Positions in mm along the shaft, from the gearbox's seam.

- Purpose: lets an acetal gear turn freely on a hexagonal steel shaft, 2.6 mm across flats, and keeps that gear in place.
- The gear has a 4.4 mm bore and lies from -0.5 to 6.6. It turns about 270 rpm faster than the shaft and presses with up to 20 N.
- End neighbours: a spacer at -6.25 and a keyed gear at 6.75. The bushing fills the distance between them.
- A crown gear of 9.7 mm radius turns on an axis 12.5 mm away; its rim lies from -4.6 to -2.
- It slides on by hand, and runs dry.
- One a car, 100,000 a year.

At this speed a hexagon's corners would wear the gear's bore, so this sleeve turns with the shaft and offers a round journal of 4.3 mm. I mould it in nylon, because acetal runs better on nylon than on itself. The pressure is low: 20 N / (4.3 x 7.1 mm) = 0.7 MPa.

A flange of 6.4 mm stops the gear at one end, and the keyed gear stops it at the other. Behind the flange the body drops to 4.6 mm. The crown gear's rim comes within 2.8 mm of the shaft's axis there, and a radius of 2.3 mm leaves 0.5 mm. The hexagonal bore, 2.65 mm across flats, runs right through. The mould parts at the flange's face, so no seam crosses the journal.

The model, in FreeCAD:

```python
"""Bushing. Turns with the hexagon. The free gear runs on it, between the flange, whose face lies on z = 0, at -0.65 from the gearbox's seam, and the keyed gear."""

import math
import FreeCAD as App
import Part
from FreeCAD import Vector

ROUND_DRAFT = 1
LEAD_IN = 0.3
HEX_AF = 2.6  # drawn hexagon bar, 3 over its corners
HEX_BORE = HEX_AF + 0.05  # gear, bushing and sprockets slide on, and lie trapped between their neighbours
FINAL_FACE = 6
FIRST_X = -0.5
SPACER_L = 6.5
BUSH_D, BUSH_TAIL_D, BUSH_FLANGE = 4.3, 4.6, (6.4, 0.9)  # the free gear's round journal on the hexagon
SHAFT_PLAY = 0.3
STACK_X = 12.9
FINAL_X = STACK_X - SHAFT_PLAY / 2 - FINAL_FACE
BUSH_START, BUSH_SHOULDER = SHAFT_PLAY / 2 + SPACER_L - STACK_X, FIRST_X - SHAFT_PLAY / 2


def boss(diameter, z0, z1):
    """A round post that narrows from z0 to z1."""
    height = abs(z1 - z0)
    end_radius = diameter / 2 - height * math.tan(math.radians(ROUND_DRAFT))
    return Part.makeCone(diameter / 2, end_radius, height, Vector(0, 0, z0), Vector(0, 0, 1 if z1 > z0 else -1))


def bore(diameter, z0, z1, lead_ins=()):
    """The room of a hexagonal hole along z, with a lead-in at the ends named."""
    corner = diameter / 2 / math.cos(math.radians(30))
    points = [Vector(corner * math.cos(math.radians(60 * i)), corner * math.sin(math.radians(60 * i)), z0) for i in range(6)]
    room = Part.Face(Part.makePolygon(points + points[:1])).extrude(Vector(0, 0, z1 - z0))
    mouth = diameter / 2 + LEAD_IN + 0.15
    depth = mouth - diameter / 2 + 0.05
    for z in lead_ins:
        direction = Vector(0, 0, 1 if z == min(z0, z1) else -1)
        room = room.fuse(Part.makeCone(mouth, mouth - depth, depth, Vector(0, 0, z), direction))
    return room.removeSplitter()


tail, tip = BUSH_START - BUSH_SHOULDER, FINAL_X - BUSH_SHOULDER
journal = Part.makeCylinder(BUSH_D / 2, tip - LEAD_IN)
chamfered_end = Part.makeCone(BUSH_D / 2, BUSH_D / 2 - LEAD_IN / 2, LEAD_IN, Vector(0, 0, tip - LEAD_IN))
flange = Part.makeCylinder(BUSH_FLANGE[0] / 2, BUSH_FLANGE[1], Vector(0, 0, -BUSH_FLANGE[1]))
part = journal.multiFuse([chamfered_end, flange, boss(BUSH_TAIL_D, -BUSH_FLANGE[1], tail)]).removeSplitter()
part = part.cut(bore(HEX_BORE, tail, tip, (tail,)))

result = part.removeSplitter()
Part.show(result)
```
